Design the closure for the lower end of a turbomolecular pump's spindle: it keeps air out of the vacuum and comes off when bearings are changed. With heights from the lower face of the bearing carrier, which is 56 mm across, the mouth to be closed is a bore of 28.2 mm with a lead-in 1.5 mm deep, and the shaft turns from 17 mm upward; three M3 screws on a 48 mm circle pass through the carrier into the pump's base, and midway between two of them, 17 mm from the axis, a thermistor with 4.5 mm of M4 thread reaches up into the carrier and must stay on the air side. Air at 10 to 45 °C presses on the mouth with 0.1 MPa, or 62 N, no spring bears on it, and we build 1,000 pumps a year.

With only 62 N of air pressure, which pushes the cap inward, sealing and access decide the shape. I turn it from 6061-T6 as a plate, 56 mm across and 5 mm thick, with a plug that enters the mouth by 7 mm and stays 10 mm below the shaft.

The plug is 28.14 mm across, 0.03 mm clear all round, and carries the O-ring in a groove. The groove leaves 1.55 mm for a 2 mm cord, a squeeze of 22% that does not depend on how tight the screws are. It begins 2.65 mm above the plate, beyond the mouth's lead-in.

The thermistor's hole lies outside the plug, so it needs no seal of its own. The 5 mm plate takes all 4.5 mm of its thread, or 4.5/0.7 = 6.4 turns. Three 3.4 mm holes pass the screws.

CAD program (build123d, mm):

```python
"""Bottom cap."""

from math import cos, radians, sin
from build123d import *

BAY_Z = 50
PLAY = 0.03
CARRIER_T = 4
MOUTH_R = 14.1
CAP_R = 28
CAP_T = 5
PLUG_H = 7
CARRIER_Z = BAY_Z - CARRIER_T
PROBE_AT = (0, 17)
GLAND = {1.5: (2.1, 1.3), 2: (2.7, 1.55), 2.5: (3.4, 1.9)}  # O-ring cord: width and depth of its room
CAP_SEAL_Z = 50
CUT = Mode.SUBTRACT


def polar(r, angle):
    return r * cos(radians(angle)), r * sin(radians(angle))


def circle_of(r, count, start=0):
    return [polar(r, start + 360 * i / count) for i in range(count)]


CAP_SCREWS = circle_of(24, 3, 30)


def section(outside, inside):
    """Half section of a turned piece, between two contours that both rise."""
    with BuildSketch(Plane.XZ) as sketch:
        Polygon(*outside, *reversed(inside), align=None)
    return sketch.sketch


def band(r0, r1, z0, z1):
    return section([(max(r0, r1), z0), (max(r0, r1), z1)], [(min(r0, r1), z0), (min(r0, r1), z1)])


def gland(mouth, floor, z, cord):
    """A turned O-ring groove about the height z."""
    return mouth, floor, z - GLAND[cord][0] / 2, z + GLAND[cord][0] / 2


CAP_OUT = [(CAP_R, -CAP_T), (CAP_R, 0), (MOUTH_R - PLAY, 0), (MOUTH_R - PLAY, PLUG_H)]
CAP_GROOVE = gland(MOUTH_R, MOUTH_R - GLAND[2][1], CAP_SEAL_Z - CARRIER_Z, 2)

with BuildPart() as cap:
    revolve(section(CAP_OUT, [(0, -CAP_T), (0, PLUG_H)]))
    revolve(band(*CAP_GROOVE), mode=CUT)
    with Locations(*CAP_SCREWS):
        Hole(1.7)
    with Locations(PROBE_AT):
        Hole(2)

result = cap.part
```
